On a slope mower, an electric actuator raises the cutting deck, and this piece anchors the actuator's tail to the frame; 200 are needed a year. Taking the 10 mm tail pin as datum, a horizontal frame tube 30 mm high has its top 30 mm below the pin, and runs from 18 mm ahead of it to 348 mm behind it; the actuator's forked tail has a slot 6.95 mm wide and 15 mm deep ahead of the pin, whose middle lies 3.2 mm inboard of the tube's inner face. The actuator points forward and 2 to 9 degrees down as it swings, pushes rearward on the pin with up to 6 kN when it lifts, can pull as hard, and works outdoors in wet grass.

The slot lies just inboard of the tube's face, so a flat plate laid against that face reaches the pin without a bend. I laser-cut it from 6.35 mm S235 and weld it on; it leaves 0.6 mm of play in the slot. The pin bears with 6,000 / (10 × 6.35) = 94 N/mm².

The foot is 74 mm long and laps 27 mm down the tube, which gives long welds against tilting. At the tube's top edge the moment is 6,000 × 30 = 180 N·m on a section about 68 mm wide, or 36 N/mm².

The rear edge slopes from the foot up to the pin, because the lifting push goes rearward: 23 mm of metal stands behind the pin's centre. In front there are only 12 mm, so that the plate stays clear of the slot's floor as the actuator swings. The hole is 10.25 mm.

CAD program (FreeCAD, mm):

```python
"""Actuator lug."""

import FreeCAD as App
import Part
from FreeCAD import Vector

T_LINK = 6.35
PIVOT_Z = 266
FORK_PIN = 10
PIN_PLAY = 0.25
ANCHOR = (-158, 311)


def rounded(points, thickness):
    """A polygon plate with round corners; the third number on a point is its own radius."""
    corners = [Vector(x, y, 0) for x, y, r in points]
    plate = Part.Face(Part.makePolygon(corners + corners[:1])).extrude(Vector(0, 0, thickness))
    for x, y, r in points:
        middle = Vector(x, y, thickness / 2)
        edges = [e for e in plate.Edges if e.CenterOfMass.distanceToPoint(middle) < 1e-4]
        plate = plate.makeFillet(r, edges)
    return plate


foot = PIVOT_Z - 12 - ANCHOR[1]
lug = rounded([(-12, foot, 3), (62, foot, 3), (62, foot + 22, 6), (10, 12, 11), (-12, 12, 11)], T_LINK)
lug = lug.cut(Part.makeCylinder((FORK_PIN + PIN_PLAY) / 2, T_LINK + 2, Vector(0, 0, -1)))

result = lug
Part.show(result)
```
